In a robot joint, the motor's rotor turns at 3,000 rpm. This part closes the motor's room and holds the rotor's rear bearing; brake, electronics and cap are fixed to it. 60 a year.

Datum: a shoulder in the aluminium housing, heights outward from it, angles about the axis.
- Housing: 98 mm bore above the shoulder, 77 mm below it. Three M3 threads in the shoulder on an 89 mm circle at 40, 160 and 245°.
- Ball bearing 20 x 32 x 7, its inner face at height 0. The outer ring must slide, and a wave washer needs 1.2 mm behind it (40 N).
- Turning hub, 24 mm across, from height 7.5; its clip, 28 mm across, from 11.4.
- Brake solenoid with M4 stud at radius 29, 125°; 56 N sideways.
- Three motor cores in a duct, 8 mm across, at radius 36, 270°.
- M3 screws on an 86 mm circle: cap at 60, 180 and 300°, board at 90, 210 and 330°.

The rotor runs true only if the bearing's seat is concentric with the rim that fits the housing. So I turn both in one chucking, from 6061-T6, which also takes threads well.

The rim is 97.95 mm in the 98 mm bore. The disc is 5 mm thick, enough for ten turns of M3 thread.

The bearing needs more depth than that: 7 mm for itself, 1.2 mm for the washer and a 1.5 mm lip behind. A 38 mm boss provides it and ends at 9.7 mm, below the turning clip. The seat is bored to 32.02 mm, so the outer ring slides and the washer takes up the end play. The lip's 29 mm hole clears the 24 mm hub by 2.5 mm.

All other holes are drilled in a jig: three 3.4 mm clearance holes to the housing, six M3 threads, one M4 thread for the solenoid and an 8 mm hole for the duct.

The model, in CadQuery:

```python
"""Large bearing plate. z points outward, and the housing's shoulder lies at z = 2: heights here are 2 mm more than those from the shoulder."""

import math
import cadquery as cq

CLEAR = {3: 3.4, 4: 4.5, 5: 5.5, 6: 6.6, 8: 9, 10: 11, 12: 13.5}
SLIDING = 0.02
END_FLOAT = 1.2
CAP_ANGLES, STANDOFF_ANGLES, PLATE_ANGLES, SOLENOID_ANGLE, LEAD_ANGLE = (60, 180, 300), (90, 210, 330), (40, 160, 245), 125, 270

bearing_d, width = 32, 7  # 6804
low, high = 2, 7
chamber, boss, bolt_circle = 98, 38, 86
stator_d, solenoid_r, lead_hole = 76, 29, 8


def ring_of(circle, angles):
    """Places on a bolt circle of that diameter."""
    return [(circle / 2 * math.cos(math.radians(a)), circle / 2 * math.sin(math.radians(a))) for a in angles]


shoulder = low + width + END_FLOAT
top = shoulder + 1.5
seat_r = (bearing_d + SLIDING) / 2
lip_r = (bearing_d - 3) / 2
rim_r = (chamber - 0.05) / 2

plate = (
    cq.Workplane("XZ")
    .polyline([
        (seat_r, low + 0.3), (seat_r + 0.3, low),
        (rim_r - 0.3, low), (rim_r, low + 0.3),
        (rim_r, high), (boss / 2, high),
        (boss / 2, top - 0.5), (boss / 2 - 0.5, top),
        (lip_r, top), (lip_r, shoulder), (seat_r, shoulder),
    ])
    .close()
    .revolve(360, (0, 0), (0, 1))
)

plate = (
    plate.copyWorkplane(cq.Workplane("XY", origin=(0, 0, high)))
    .pushPoints(ring_of(bolt_circle + 3, PLATE_ANGLES))
    .hole(CLEAR[3], high - low)
    .pushPoints(ring_of(bolt_circle, CAP_ANGLES + STANDOFF_ANGLES))
    .hole(3, high - low)
    .pushPoints(ring_of(2 * solenoid_r, [SOLENOID_ANGLE]))
    .hole(4, high - low)
    .pushPoints(ring_of(stator_d - 4, [LEAD_ANGLE]))
    .hole(lead_hole, high - low)
)

result = plate
```
